Six screws pull a cast-aluminium web onto a reducer's output in a robot's wrist. This part lies between their heads and the web.

1. Datum: web face, at the centre of the ø56 bore that leads to it.
2. The M6 screws stand at R22, at ±55°, ±90° and ±125°. Their heads are ø10, and each clamps with about 10 kN.
3. A 6 mm locating pin, pressed into the reducer, comes up through the web at R22, 0°, and ends 0.5 below its face. It must not work its way out.
4. A bevel gear turns above the face and comes down to 4.6 from it.
5. The web's aluminium should see no more than about 100 MPa.
6. It runs in oil. 1,500 a year.

Straight under a head, 10 kN on 44 mm² would press with 227 MPa, over twice what the web may see. One common ring spreads it: 60 kN over about 1,460 mm² is a mean of 41 MPa. Near the screws it is more, as 3 mm of steel spreads a load only so far. Widening at 30° from the head's edge, each 10 kN reaches the web on a circle of 13.5 mm, less the hole and what lies beyond the ring's edge: about 101 mm², or 99 MPa. That is just within the limit, with nothing to spare. Six loose washers would be harder to place at the bottom of a bore, and none would cover the pin.

The ring is 3 mm of S235, which stays 1.6 mm below the gear. It measures 55 mm outside, to drop into the bore with 0.5 mm all round, and 30 mm inside, so that it supports each head across its full width. At 0° it is left solid, and there it traps the pin.

A laser cuts outline and six 6.6 mm holes together. Tumbling takes off the burr, which would otherwise end up in the oil. Oil is all the protection it needs.

The model, in FreeCAD:

```python
"""Clamp ring."""

import math
import FreeCAD as App
import Part
from FreeCAD import Vector


def polar(r, angle):
    return r * math.cos(math.radians(angle)), r * math.sin(math.radians(angle))


CLEAR = {3: 3.4, 4: 4.5, 5: 5.5, 6: 6.6, 8: 9, 10: 11, 12: 13.5, 16: 18}
REDUCER_5_BOLTS = [polar(22, s * a) for a in (55, 90, 125) for s in (1, -1)]
CLAMP_RING = (30, 55, 3)

bore, outside, t = CLAMP_RING

ring = Part.makeCylinder(outside / 2, t)
holes = [Part.makeCylinder(CLEAR[6] / 2, t + 2, Vector(x, y, -1)) for x, y in REDUCER_5_BOLTS]
holes.append(Part.makeCylinder(bore / 2, t + 2, Vector(0, 0, -1)))

result = ring.cut(holes)
Part.show(result)
```
